Where the cable enters the motor, something must shut in the joints and take every pull, push and twist, so that none reaches the solder.

It sits on the motor's flat side. Datum: midway between two M2 threads, 9 either side of the cable's line. M2 x 6 pan-head screws, heads 4 across, should enter by 3.8. The cable's centre runs 3.5 above the side and leaves forwards. A hexagonal ferrule, 6.8 across flats, is crimped on it from 2.9 to 4.9 in front of the datum, one flat against the motor. The rubber grommet has an arched neck, 7.5 wide and 1.46 long, starting 8.7 in front. It should be squeezed by 0.5. Behind the ferrule, four cores spread to a board tongue, 9.4 wide and 5.1 high, up to 1.6 behind the datum. The motor ends 5.3 behind, and 12 mm may stand out from its side. 2,000 a year.

The ferrule is the only thing worth holding, so the cover is built round it. Two ribs, 0.9 thick, stand before and behind it with 0.1 mm of play each at the rim, a little less higher up. Their openings are 5 wide against 6.8 of ferrule, so they catch 0.9 mm or more on each side and take push and pull. Twist is stopped by the ferrule's flat on the motor.

It is moulded in PA6-GF30, stiff enough for thin ribs, and parted at its rim, so everything inside draws one way with no slides. The roof and the front and rear walls are 1.3 mm thick; the draft is 1°, and half that on the ribs.

The hood is 9 high and gives the cores and the tongue a room 11 wide and 7.7 high. The front wall has an arched slot, 7 mm wide and open at the rim, so the cover drops over the grommet and squeezes it.

Two low ears take the screws. Their seats are 2.2 above the motor, which leaves 3.8 of an M2 x 6 for the thread. A pocket under each ear thins it to 1.3. The hood is only 13.6 wide at the top of the ears (HOOD_FOOT), so its sides rise almost straight and are 1.3 to 1.4 thick, or 1.0 where the recesses for the screw heads cut into them. Sides that sloped out to 20.4 there would leave a lump 3.8 mm thick above each pocket, and it would sink.

CAD program (CadQuery, mm):

```python
"""Cable cover.

Origin: on the motor's side, in line with the cable, at the cover's front. The brief's datum is at x = 8.7.
x points to the motor's rear, z away from its side.
"""

from math import radians, tan
import cadquery as cq

CLEAR = {1.6: 1.8, 2: 2.4, 3: 3.4, 4: 4.5}
CBORE = {2: 5, 3: 6, 4: 8}
COVER_L = 12.5
COVER_W = 25
COVER_H = 9
COVER_R = 1.2
EAR_H, HOOD_FOOT, HOOD_TOP, COVER_DRAFT = 4.5, 13.6, 13.2, 1  # a wider foot leaves a lump above the ear pockets
COVER_SCREWS = [(8.7, -9), (8.7, 9)]
COVER_WALL = 1.3
ROOM_W = 11
COVER_SEAT = 2.2
EAR_POCKET = 4.2
CABLE_H = 3.5
NECK_W = 7
FERRULE_X = 3.8
FERRULE_L = 2
FERRULE_PLAY = 0.1
RIB_T, RIB_SLOT, RIB_DRAFT = 0.9, 5, 0.5


def both(value):
    return -value, value


def arch(width, x, length):
    """A U about the motor cable, standing on the motor's side."""
    foot = width / 2 + CABLE_H * tan(radians(COVER_DRAFT))
    return (
        cq.Workplane("YZ", origin=(x, 0, 0))
        .moveTo(width / 2, CABLE_H)
        .lineTo(foot, 0)
        .lineTo(-foot, 0)
        .lineTo(-width / 2, CABLE_H)
        .threePointArc((0, CABLE_H + width / 2), (width / 2, CABLE_H))
        .close()
        .extrude(length)
    )


def cover_room():
    """The room for the cores and the board's tongue, the grommet's slot, and a pocket under each ear. Two ribs shut the ferrule in."""
    high = COVER_H - COVER_WALL
    root = RIB_T / 2 + high * tan(radians(RIB_DRAFT))
    room = (
        cq.Workplane("XY", origin=(COVER_L / 2, 0, 0))
        .rect(COVER_L - 2 * COVER_WALL, ROOM_W)
        .extrude(high, taper=COVER_DRAFT)
        .edges("not <Z")
        .fillet(COVER_R / 2)
    )
    for x in both((FERRULE_L + RIB_T) / 2 + FERRULE_PLAY):
        rib = (
            cq.Workplane("XZ", origin=(FERRULE_X + FERRULE_L / 2 + x, 0, 0))
            .polyline([(-RIB_T / 2, 0), (RIB_T / 2, 0), (root, high), (-root, high)])
            .close()
            .extrude(ROOM_W, both=True)
        )
        room = room.cut(rib)
    room = room.union(arch(RIB_SLOT, 0, COVER_L - 2 * COVER_WALL))
    for _, y in COVER_SCREWS:
        pocket = cq.Solid.makeCone(
            EAR_POCKET / 2,
            EAR_POCKET / 2 - 0.1,
            EAR_H - COVER_WALL,
            cq.Vector(COVER_WALL + EAR_POCKET / 2, y, 0),
        )
        room = room.union(cq.Workplane(obj=pocket))
    return room.union(arch(NECK_W, -COVER_WALL, 3 * COVER_WALL))


top = COVER_W / 2 - EAR_H * tan(radians(COVER_DRAFT))
half = [(COVER_W / 2, 0), (top, EAR_H), (HOOD_FOOT / 2, EAR_H), (HOOD_TOP / 2, COVER_H)]
lean = COVER_H * tan(radians(COVER_DRAFT))
side = (
    cq.Workplane("XZ")
    .polyline([(0, 0), (COVER_L, 0), (COVER_L - lean, COVER_H), (lean, COVER_H)])
    .close()
    .extrude(COVER_W, both=True)
)
cover = (
    cq.Workplane("YZ")
    .polyline(half + [(-y, z) for y, z in half[::-1]])
    .close()
    .extrude(COVER_L)
    .intersect(side)
)
cover = cover.edges().filter(lambda e: abs(e.Center().z - EAR_H / 2) < 0.1).fillet(COVER_R)
cover = cover.faces(">X").edges().filter(lambda e: e.Center().z > EAR_H + 0.1).fillet(COVER_R)
cover = cover.cut(cover_room())
for x, y in COVER_SCREWS:
    seat = cq.Solid.makeCone(CBORE[2] / 2, CBORE[2] / 2 + lean, COVER_H, cq.Vector(x, y, COVER_SEAT))
    cover = cover.cut(cq.Workplane(obj=seat))
cover = cover.cut(cq.Workplane("XY").pushPoints(COVER_SCREWS).circle(CLEAR[2] / 2).extrude(COVER_H))

result = cover
```
